Design the sheet for the stator of a three-phase servo motor: nine teeth, one coil on each, round a six-pole magnet rotor that turns at up to 8,000 rpm. We need 3,000 stacks a year, each 76 mm long.

The rotor is 26.7 mm across and needs a gap of 0.4 mm. Outside, a housing bored to 51.00 mm is shrunk on and should grip by 0.06 mm. The coils are wound in place by a needle that needs a clear way of 1.6 mm into each slot. At each end of the stack sits an insulating cap with three pegs, 1.56 mm across, 22.6 mm from the axis and 120° apart, in line with teeth. The sheets must hold together as a stack before winding, and nothing that joins them may touch the housing.

Three pole pairs at 8,000 rpm make 400 Hz. Eddy loss goes with the square of thickness, so 0.35 mm sheet has half that of 0.5 mm. I take M270-35A, punched as closed rings in a progressive die, which keeps the 27.5 mm bore true.

The teeth are 5.2 mm wide with parallel sides and widen to 7.2 mm at the bore. That leaves openings of 2.3 mm for the needle. Flats at the slots' floors leave about 2.4 mm of ring at its thinnest. With nine teeth and six poles the ring carries up to 0.58 of a tooth's peak flux, which would take 3.0 mm at the teeth's density. So the ring runs about 27% denser than the teeth and saturates first; iron loss and peak torque must be worked out with its density, not only theirs.

The peg holes are 1.5 mm, for a press fit, and lie behind the teeth, where the flux parts to both sides. All nine teeth have one, so every tooth is alike. The stack is welded in three small notches in the 51.06 mm rim, which keep the beads below the surface.

The part in CadQuery (millimetres):

```python
"""Stator lamination."""

import math
import cadquery as cq

FRONT_SHOULDER_D = 27.5  # bore of the shoulder in the housing's front; the stator's is the same, so that one plain mandrel seals both for potting
SHEET_T = 0.35
STATOR_D, STATOR_BORE, STATOR_SHRINK = 51, FRONT_SHOULDER_D, 0.06
TEETH = 9
TOOTH_W, SHOE_W, SHOE_BACK, SLOT_FLOOR = 5.2, 7.2, 14.65, 21.8
SLOT_R = 0.5
PEG_AT = 22.6
PEG_D = 1.5
WELD_NOTCH = 1.6


def stator_sheet(bore=STATOR_BORE):
    """A closed ring of nine teeth, wound by a needle through the slot openings."""
    window = (
        cq.Workplane("XY")
        .polygon(TEETH, 2 * SLOT_FLOOR / math.cos(math.pi / TEETH))
        .extrude(SHEET_T)
        .rotate((0, 0, 0), (0, 0, 1), 180 / TEETH)
    )
    teeth = (
        cq.Workplane("XY")
        .polarArray((SHOE_BACK + SLOT_FLOOR + 1) / 2, 0, 360, TEETH)
        .rect(SLOT_FLOOR - SHOE_BACK + 1, TOOTH_W)
        .extrude(SHEET_T)
    )
    shoes = (
        cq.Workplane("XY")
        .polarArray(SHOE_BACK - 1, 0, 360, TEETH)
        .rect(2, SHOE_W)
        .extrude(SHEET_T)
    )
    sheet = (
        cq.Workplane("XY")
        .circle((STATOR_D + STATOR_SHRINK) / 2)
        .extrude(SHEET_T)
        .cut(window)
        .union(teeth)
        .union(shoes)
        .cut(cq.Workplane("XY").circle(bore / 2).extrude(SHEET_T))
    )

    tip = math.hypot(SHOE_BACK, SHOE_W / 2)

    def is_root(edge):
        radius = math.hypot(edge.Center().x, edge.Center().y)
        return SHOE_BACK < radius < STATOR_D / 2 - 1 and abs(radius - tip) > 0.01

    return sheet.edges("|Z").filter(is_root).fillet(SLOT_R)


pegs = (
    cq.Workplane("XY")
    .polarArray(PEG_AT, 0, 360, TEETH)
    .circle(PEG_D / 2)
    .extrude(SHEET_T)
)
notches = (  # the stack is welded in these notches
    cq.Workplane("XY")
    .polarArray(STATOR_D / 2, 0, 360, 3)
    .circle(WELD_NOTCH / 2)
    .extrude(SHEET_T)
)

result = stator_sheet().cut(pegs).cut(notches)
```
